This horizontal plate closes a pallet robot's welded chassis and carries two lift modules. Datum: robot centre, y rearward.

- Walls below: lengthwise at x = ±187.5; across at y = ±662.5 and −462.5, at 195 only between the lengthwise ones, and at 462.5 only outside them.
- Each module, centred over a lengthwise wall, weighs 5.3 kN laden. Its M6 screws are ±46 mm from its centre line at y = ±593 and ±607, and ±41 mm at y = −333, −100 and 96.
- A battery tray, 216 × 540 mm, drops in at y = −180. Fuses up to y = 188 and electronics from y = 250 to 640 need access. A deck then covers the plate, with a hatch over the battery and fuses.
- Beyond |y| = 703, recesses occupy |x| < 106 in front and |x| < 133 at the rear.
- Lifting sockets: (0, −509) and (±172, 754), up to 1.8 kN each.
- M4 cover screws: (±331, ±378), (±331, ±414), (±110, −692), (±139, 686).
- M4 hatch hinge screws: (±72, 216), (±96, 216). The hatch's pull tab, 34 mm wide, lies within the plate's thickness from y = −472 to −434.
- Two cable grommets and a sensor pass through at each module, at (−20, −480), (−22, 408) and (−13, −551), with x from its centre line. Their holes are 26, 18 and 20 mm.
- Corner caps begin at |x| = 372 beyond |y| = 602, and at |y| = 762 beyond |x| = 220, with a 45° chamfer between. Their M4 screws are at (±360, ±625) and (±245, ±750); one more passes through the plate at (±351, ±740).
- 50 a year.

Modules and covers both bolt to this plate, so it is one laser-cut sheet that sets all the positions at once. I choose 6 mm S235, which welds well and gives the M6 module screws a full diameter of thread without nuts. The modules sit directly over the walls, so the plate hardly bends under their 5.3 kN.

Slots take the walls' tabs and locate them for welding. The battery window is 228 × 634 mm: 6 mm wider than the tray on each side, and long enough to reach the fuses behind it. The last fuse holder runs 6 mm under its edge, but its screws, at y = 177, stay in reach. A second window, 290 × 340 mm, opens over the electronics as far as y = 575, for wiring before the deck goes on. The last 65 mm stays under the plate: its plugs are reached through the window in the wall at y = 662.5, with the rear panel off. Both ends are notched to |x| = 136 and |y| = 700, which leaves at least 3 mm round the recesses.

The three socket holes are 32.4 mm, so a socket can be fitted from below. More windows lie outside the lengthwise walls, between the cross plates.

CAD program (build123d, mm):

```python
"""Top frame."""

import math
from build123d import *

HALF_W, HALF_L, CORNER = 400, 790, 42
SKIN = 3
SEAM = 0.5
SIDE_HALF_L = 602
PANEL_X = 220
SIDE_SCREWS = [(331, s * y) for s in (-1, 1) for y in (378, 414)]
CAP_W = 28
CORNER_SCREW = (-49, -50)  # from the body's corner
CAP_SCREWS = [(-40, -165), (-155, -40)]  # from below, behind the corner cover
RECESS = 82
REAR_RECESS_X = 130
FRONT_TOP_SCREW, REAR_TOP_SCREW = (110, 98), (139, 104)  # x, and distance from the end face
HATCH_FRONT = -473
HATCH_REAR = 190
HINGE_X = 84
HINGE_SCREWS = [(x, 26) for x in (-12, 12)]
PULL_TAB = (34, 28, 1.2)
SOCKETS = [(0, -509), (-172, 754), (172, 754)]  # lifting points for M12 eye bolts
SOCKET_D = 32
FRAME_T = 6
WALL_T = 5
BEAM_X = 187.5  # Euro pallet openings, EN 13698-1; a long wall stands under each beam
BULKHEAD_Y = 662.5
OUTRIGGER_Y = 462.5
CROSS_WALL_YS = (-OUTRIGGER_Y, 195)
TAB_L = 40
TAB_PLAY = 0.4
LONG_TABS, BULKHEAD_TABS, CROSS_TABS, OUTRIGGER_TAB = (-510, -300, -100, 100, 300, 510), (-280, -100, 100, 280), (-40, 40), 290
FLOOR_BAY_Y = 335
NOSE_PLATE_T = 4
TRAY_L = 1168
BRACKET_BOLTS = [(x, y) for x in (-46, 46) for y in (-9, -23)]  # from the tray's tip
TRAY_BOLTS = [(x, y) for x in (-41, 41) for y in (-333, -100, 96)]  # where the scissors lift the tray
MOTOR_WAY, SWITCH_WAY, PALLET_WAY = (-20, -480, 30), (-22, 408, 16), (-13, -551, 20)  # x from the module's centre line, y, diameter; the first two holes take theirs from GROMMETS instead
GROMMETS = {"Grommet": (SWITCH_WAY[:2], (18, 14, 21, 2)), "Motor grommet": (MOTOR_WAY[:2], (26, 22, 30, 2))}  # place; hole, bore, flange and its thickness
CLEARANCE = {3: 3.4, 4: 4.5, 5: 5.5, 6: 6.6, 8: 9, 10: 11}
SIDES = (-1, 1)


def shifted(points, dx=0, dy=0):
    return [(x + dx, y + dy) for x, y in points]


def mirrored(half):
    """An outline from its half at +x."""
    return [*half, *[(-x, y) for x, y in reversed(half)]]


def quartered(quarter):
    """An outline from its quarter at +x, +y."""
    return mirrored([*[(x, -y) for x, y in reversed(quarter)], *quarter])


def about(size):
    return -size / 2, size / 2


def window(xs, ys, radius=12):
    with Locations((sum(xs) / 2, sum(ys) / 2)):
        RectangleRounded(abs(xs[1] - xs[0]), abs(ys[1] - ys[0]), radius, mode=Mode.SUBTRACT)


def holes(d, points):
    with Locations(*points):
        Circle(d / 2, mode=Mode.SUBTRACT)


def tab_slots():
    along_y = [(s * BEAM_X, y) for s in SIDES for y in LONG_TABS]
    along_x = [(x, s * BULKHEAD_Y) for s in SIDES for x in BULKHEAD_TABS] + [(x, y) for y in CROSS_WALL_YS for x in CROSS_TABS]
    along_x += [(s * OUTRIGGER_TAB, e * OUTRIGGER_Y) for s in SIDES for e in SIDES]
    with Locations(*along_y):
        Rectangle(WALL_T + TAB_PLAY, TAB_L + TAB_PLAY, mode=Mode.SUBTRACT)
    with Locations(*along_x):
        Rectangle(TAB_L + TAB_PLAY, WALL_T + TAB_PLAY, mode=Mode.SUBTRACT)


def corner_line(inset):
    """The chamfered corner at +x, +y, from the side seam to the end seam; the origin is the body's corner."""
    cut = CORNER + inset * math.tan(math.pi / 8)
    return [(-inset, SIDE_HALF_L + SEAM - HALF_L), (-inset, -cut), (-cut, -inset), (PANEL_X + SEAM - HALF_W, -inset)]


def at_corners(points):
    return [(sx * (HALF_W + x), sy * (HALF_L + y)) for sx in SIDES for sy in SIDES for x, y in points]


def both_modules(points):
    return [p for s in SIDES for p in shifted(points, s * BEAM_X)]


def cable_ways(round_flanges=False):
    for at, (hole, _, flange, _) in GROMMETS.values():
        holes(flange + 2 if round_flanges else hole, both_modules([at]))
    holes(PALLET_WAY[2], both_modules([PALLET_WAY[:2]]))


MODULE_BOLTS = both_modules([(x, e * (TRAY_L / 2 - y)) for e in SIDES for x, y in BRACKET_BOLTS] + TRAY_BOLTS)
HINGE_BOLTS = [(s * HINGE_X + x, HATCH_REAR + y) for s in SIDES for x, y in HINGE_SCREWS]
PANEL_BOLTS = [(s * x, e * (HALF_L - y)) for s in SIDES for e, (x, y) in ((-1, FRONT_TOP_SCREW), (1, REAR_TOP_SCREW))]

with BuildPart() as frame:
    with BuildSketch() as outline:
        side, first, second, end = shifted(corner_line(CAP_W + SEAM), HALF_W, HALF_L)
        nose_x, nose_y, notch_x, notch_y = PANEL_X - SEAM, HALF_L - SKIN - NOSE_PLATE_T, REAR_RECESS_X + 2 * SKIN, HALF_L - RECESS - 8
        Polygon(*quartered([(335, FLOOR_BAY_Y), (390, 350), (390, side[1] - 1), (side[0], side[1] - 1), first, second,
                            (nose_x, end[1]), (nose_x, nose_y), (notch_x, nose_y), (notch_x, notch_y)]), align=None)
        window(about(228), (-452, 182))  # the battery goes in here
        window(about(PULL_TAB[0] + 10), (HATCH_FRONT - 4, -430), 4)
        window(about(290), (235, 575))  # over the electronics
        window(about(220), (-645, -545))
        for sx in SIDES:
            for sy in SIDES:
                window((sx * 255, sx * 312), (sy * 190, sy * 440))
                window((sx * 255, sx * 345), (sy * 485, sy * 640))
        tab_slots()
        cable_ways()
        holes(SOCKET_D + TAB_PLAY, SOCKETS)
        holes(4, [(s * x, y) for s in SIDES for x, y in SIDE_SCREWS] + PANEL_BOLTS + HINGE_BOLTS + at_corners(CAP_SCREWS))
        holes(CLEARANCE[4], at_corners([CORNER_SCREW]))
        holes(6, MODULE_BOLTS)
    extrude(amount=FRAME_T)

result = frame.part
```
